The middle layer of a small servo's case, between a plastic deck and a plastic base. It takes heat from the motor.

- Datum: z from the sleeve's underside, x from the middle of the body; millimetres
- Outline 40.5×20.5, height 13, to match both neighbours
- Each neighbour has a locating lip 39.1×19.1, 0.7 high, cut away round the screws; the base's is also left out beside the board and where the lead leaves
- Motor: 17 across, axis x -9.25, z -3.2 to 14.8; 5 W for seconds, 2 W without end
- Circuit board: x 0 to 17.4, 19 wide, z 0 to 0.8, with parts above it
- Position sensor: 10×10 about x 10, z 8.4 to 12.6, with ears out to y ±8.6
- Four 2 mm screws pass at (±18, ±8) and clamp the stack
- Visible, handled, dusty surroundings
- 20,000 pieces a year

Heat rules out plastic, and one section serves at every height, so I make an aluminium extrusion in 6063-T6, sawn and anodised. At this volume its die is easily shared out.

The motor sits in a round seat bored to 17.04 mm. The 0.04 mm of play lets it slide in while keeping the air gap thin. Beside the motor the wall is 1.73 mm, which is all that the 20.5 mm width leaves.

A large bay takes board and sensor. Its outer walls are 1.15 mm, so it is 18.2 mm wide inside and clears the sensor's ears by 0.5 mm a side. Two screws run in 2.2 mm channels at the bay's corners, and the other two through a small bay behind the motor.

Both ends are milled with a rebate 39.3 x 19.3 mm and 0.9 mm deep. It takes the neighbours' lips, and at the lower end the 19 mm board.

The model, in OpenSCAD:

```openscad
// Sleeve.

$fn = 192;

LENGTH = 40.5;
WIDTH = 20.5;
CORNER_R = 0.6;
BASE_TOP = 5.5;
SLEEVE_TOP = 18.5;
CASE_SCREW_X = 18;
CASE_SCREW_Y = 8;
REBATE_RIM = 0.6;
REBATE_DEPTH = 0.9;
REBATE_R = 1.6;

// Gears: [module, teeth, shift]
function centres(a, b) = a[0] * (a[1] + b[1]) / 2 + a[0] * (a[2] + b[2]);

MOTOR_PINION = [0.3, 9, 0.4];
FIRST_WHEEL = [0.3, 46, -0.4];
THIRD_PINION = [0.5, 10, 0.4];
OUTPUT_WHEEL = [0.5, 34, -0.4];
OUTPUT_X = 10;
MIDDLE_X = OUTPUT_X - centres(THIRD_PINION, OUTPUT_WHEEL);
MOTOR_X = MIDDLE_X - centres(MOTOR_PINION, FIRST_WHEEL);
MOTOR = [MOTOR_X, 0];
SLEEVE_WALL = 1.15;
SEAT_WALL = 1.4;
SEAT_PLAY = 0.04;
SEAT_MOUTH = 9;
BAY_FROM = -3;
BAY_R = 1.1;
CHANNEL_D = 2.2;
CHANNEL_MOUTH = 1.4;
END_BAY_TO = -15.5;
MOTOR_D = 17;
FILLET_R = 0.4;

eps = 0.01;

module rounded_rectangle(length, width, radius) {
    offset(r = radius)
        square([length - 2 * radius, width - 2 * radius], center = true);
}

// A rounded rectangle from z0 up to z1.
module pad(length, width, radius, z0, z1) {
    translate([0, 0, z0])
        linear_extrude(z1 - z0)
            rounded_rectangle(length, width, radius);
}

// Rounds the inner and the outer corners of an outline.
module round_corners(r) {
    offset(r = r) offset(delta = -r)
        offset(r = -r) offset(delta = r)
            children();
}

module bays(seat_d) {
    difference() {
        rounded_rectangle(LENGTH - 2 * SLEEVE_WALL, WIDTH - 2 * SLEEVE_WALL, BAY_R);
        translate(MOTOR)
            circle(d = MOTOR_D + 2 * SEAT_WALL);
        translate([END_BAY_TO, -WIDTH / 2])
            square([BAY_FROM - END_BAY_TO, WIDTH]);
        for (j = [-1, 1])
            translate([CASE_SCREW_X, j * CASE_SCREW_Y])
                circle(d = CHANNEL_D + 2 * SLEEVE_WALL);
    }
    for (j = [-1, 1])
        translate([CASE_SCREW_X, j * CASE_SCREW_Y]) {
            circle(d = CHANNEL_D);
            rotate(-j * 135)
                translate([0, -CHANNEL_MOUTH / 2])
                    square([CHANNEL_D + SLEEVE_WALL, CHANNEL_MOUTH]);
        }
    translate(MOTOR)
        circle(d = seat_d);
    translate([-LENGTH / 2 + SLEEVE_WALL, -SEAT_MOUTH / 2])
        square([MOTOR_X + LENGTH / 2 - SLEEVE_WALL, SEAT_MOUTH]);
}

// The extruded section: a motor seat between two bays. Two case screws run in channels, and two through the small bay.
module sleeve_section(seat_d) {
    difference() {
        rounded_rectangle(LENGTH, WIDTH, CORNER_R);
        round_corners(FILLET_R)
            bays(seat_d);
    }
}

module sleeve() {
    height = SLEEVE_TOP - BASE_TOP;
    difference() {
        linear_extrude(height)
            sleeve_section(MOTOR_D + SEAT_PLAY);
        for (z = [[-eps, REBATE_DEPTH], [height - REBATE_DEPTH, height + eps]])
            pad(LENGTH - 2 * REBATE_RIM, WIDTH - 2 * REBATE_RIM, REBATE_R, z[0], z[1]);
    }
}

sleeve();
```
